The underside of a robot's welded aluminium tool frame needs a part that braces it square and gives cables a flat face to be taped along. Measured from the robot flange's axis, the frame reaches 190 mm forward, 200 mm back and 303 mm to each side, with inner rails whose near edges lie 70 mm to either side; six screws on a 100 mm circle round that axis, with 13 mm heads, must be reached from below, and a stem with a 70 mm flange has to pass upward 101 mm ahead of the axis. Its mass counts against a 60 kg payload, and 300 are needed each year.

A flat sheet welded under the rails holds the frame square, because it is stiff in its own plane. For that 3 mm is plenty. I choose 5052-H32, which welds well to the frame, and laser cut it. It weighs about 1.8 kg.

The outline is 390 × 606 mm, the size of the frame, with 4 mm corners.

- The opening round the flange axis is 130 mm. The screw heads reach out to 113 mm, so a socket has 8.5 mm of room all round, and the edge stays 5 mm clear of the inner rails.
- The opening for the stem is 72 mm, which leaves 1 mm round its flange.

The radii of the two openings, 65 and 36 mm, add up to exactly the 101 mm between their centres. They touch at one point, so there is no web between them to count on, and the thin points left there must be dressed. The other edges are broken on both sides, since cables and hands rub on them. Powder coating comes after welding.

CAD program (OpenSCAD, mm):

```openscad
// Tool floor.

$fn = 96;

FLOOR_SHEET = 3;
TOOL_FRONT = -190;
TOOL_REAR = 200;
TOOL_HALF = 303;
DISC_AT = [-101, 0];
STEM_FLANGE = 70;

RAIL_MIDDLE = (TOOL_FRONT + TOOL_REAR) / 2;
thick = FLOOR_SHEET;
eps = 0.01;

module oblong(width, height, radius, centre = [0, 0]) {
    translate(centre)
        offset(r = radius)
            square([width - 2 * radius, height - 2 * radius], center = true);
}

// The holes are tangent: flats, not corners, face each other where they meet,
// which leaves a hair of sheet between them.
module hole(d, spot = [0, 0]) {
    translate([spot.x, spot.y, -eps])
        rotate([0, 0, 180 / $fn])
            cylinder(d = d, h = thick + 2 * eps);
}

difference() {
    linear_extrude(thick)
        oblong(TOOL_REAR - TOOL_FRONT, 2 * TOOL_HALF, 4, [RAIL_MIDDLE, 0]);
    hole(130);
    hole(STEM_FLANGE + 2, DISC_AT);
}
```
